On the idler suspension, a damper's eye swings on a fixed pin 15.96 mm in diameter. Measured from the frame plate's face, the eye lies against a collar at 11 mm and is 53 mm wide, with an end face 22 mm across. The pin's full diameter ends at 115.75 mm, where a stay plate is screwed against its shoulder.

Something has to stop the eye from wandering outward along the pin, yet leave it 0.5 mm of end play. It sees only light side push from the damper, plus mud and water. We need 120 a year.

The eye ends at 64 mm. With 0.5 mm of play the free length up to the stay is 115.75 − 64.5 = 51.25 mm, and a plain sleeve of that length fills it. The stay clamps on the pin's shoulder, so the sleeve itself is never squeezed and the eye stays free.

A 16.1 mm bore slips over the pin with 0.14 mm to spare. The outside is 22 mm, the same as the eye's end face, so the eye bears over its whole ring. That leaves a wall of almost 3 mm, ample for side push.

It is turned, drilled and parted from 6061-T6 bar. In aluminium it weighs about 24 g, a third of the same sleeve in steel. Small 0.3 mm chamfers clear burrs at both ends, and anodising keeps it from corroding onto the pin.

The model, in CadQuery:

```python
"""Damper spacer. z = 0 is its end at the eye, 64.5 mm from the frame plate's face; z runs outward to the stay."""

import cadquery as cq

PLAY = 0.5  # end play of the damper's eye
HULL_Y = 175
FRAME_T = 6
FRAME_Y = HULL_Y + FRAME_T
TRACK_Y = 270
PIN_D = 16
EYE_W = 53
SHORT_COLLAR = 11
STAY_Y = TRACK_Y + (EYE_W + PLAY) / 2

EYE_END = SHORT_COLLAR + EYE_W + PLAY
bore = PIN_D + 0.1
outside = 22
length = STAY_Y - FRAME_Y - EYE_END
edge = 0.3

ring = (
    cq.Workplane("XY")
    .circle(outside / 2)
    .circle(bore / 2)
    .extrude(length)
    .faces("|Z")
    .edges()
    .chamfer(edge)
)

result = ring
```
